- Joins the two front cranks of a mower's deck lift, so that both sides rise together. It turns with them through 21°, its front going down.
- Datum: the cranks' pivot axis, midway between them.
- At each side it meets a 27 mm boss with a spigot 20 mm in diameter and 4 mm long. The boss faces are 820 mm apart, and any error in that distance takes from the cranks' 2 mm of end play.
- A muffler with its guard is in the way: a cylinder of 78 mm radius, 320 mm wide, centred 34 mm behind the axis and 55 mm above it. It moves up and forward as the deck rises.
- A frame rail lies 129 mm ahead of the axis.
- The deck's front edge is an upright lip, 3 mm thick and wider than the tube is long. With the deck down, its top is 36 mm ahead of the axis and 103 mm below it. It moves 62 mm up and 19 mm forward as the deck rises.
- Load: with one actuator disconnected, half of a 160 kg deck on a 179 mm arm, which is 140 N m.
- 300 a year, outdoors.

A straight tube would run into the muffler's guard, since the axis passes 65 mm from the guard's centre. So the middle steps 72 mm forward. With the deck down, where these two are closest, that leaves 28 mm to the guard, and 44 mm to the rail ahead. The tightest place comes with the deck up: the tube's middle has gone down and the deck's lip has come up, and just under 6 mm is left between them. So the tube is welded to the bosses with its middle level with the axis, within 2 mm, when the cranks stand as they do with the deck down.

I take S235 tube, 26.9 × 3.2 mm, whose 20.5 mm bore slips over the spigots. Four 56° bends of 43 mm radius lie in one plane, so between bends the tube is at most turned over by half a turn. The straight middle is wider than the muffler.

In the straight parts, 140 N m on 2530 mm³ is 55 MPa of shear. In the sloping legs part of it becomes bending, and the combined stress is about 106 MPa, under half of yield.

Bending can't hold the overall length closely enough for the end play. Both ends are therefore milled afterwards in one set-up.

The part in FreeCAD (millimetres):

```python
"""Cross tube."""

import math
import FreeCAD as App
import Part
from FreeCAD import Vector

CRANK_X = 437
CRANK_T = 10
BOSS_L = 22
CROSS_TUBE_D, CROSS_TUBE_WALL, CROSS_TUBE_OFF, CROSS_TUBE_MIDDLE = 26.9, 3.2, 72, 425
CROSS_TUBE_R, CROSS_TUBE_BEND = 43, 56  # the tightest crank that the bender gives


def cross_tube_line():
    """Corners of the cross tube's middle line."""
    end = CRANK_X - CRANK_T / 2 - BOSS_L
    inner = CROSS_TUBE_MIDDLE / 2 + CROSS_TUBE_R * math.tan(math.radians(CROSS_TUBE_BEND / 2))
    outer = inner + CROSS_TUBE_OFF / math.tan(math.radians(CROSS_TUBE_BEND))
    return [(-end, 0), (-outer, 0), (-inner, -CROSS_TUBE_OFF), (inner, -CROSS_TUBE_OFF), (outer, 0), (end, 0)]


points = [Vector(x, y, 0) for x, y in cross_tube_line()]
half_bend = math.radians(CROSS_TUBE_BEND / 2)
setback = CROSS_TUBE_R * math.tan(half_bend)  # from a corner to the ends of its arc
rise = CROSS_TUBE_R / math.cos(half_bend) - CROSS_TUBE_R  # from a corner to the middle of its arc

edges = []
start = points[0]
for before, corner, after in zip(points, points[1:], points[2:]):
    back = (before - corner).normalize()
    ahead = (after - corner).normalize()
    inward = (back + ahead).normalize()
    arc_start = corner + back * setback
    arc_end = corner + ahead * setback
    edges.append(Part.LineSegment(start, arc_start).toShape())
    edges.append(Part.Arc(arc_start, corner + inward * rise, arc_end).toShape())
    start = arc_end
edges.append(Part.LineSegment(start, points[-1]).toShape())
path = Part.Wire(edges)


def sweep_circle(radius):
    """Solid round bar along the middle line."""
    profile = Part.Wire([Part.Circle(points[0], Vector(1, 0, 0), radius).toShape()])
    return path.makePipeShell([profile], True, False)


tube = sweep_circle(CROSS_TUBE_D / 2).cut(sweep_circle(CROSS_TUBE_D / 2 - CROSS_TUBE_WALL))

result = tube
Part.show(result)
```
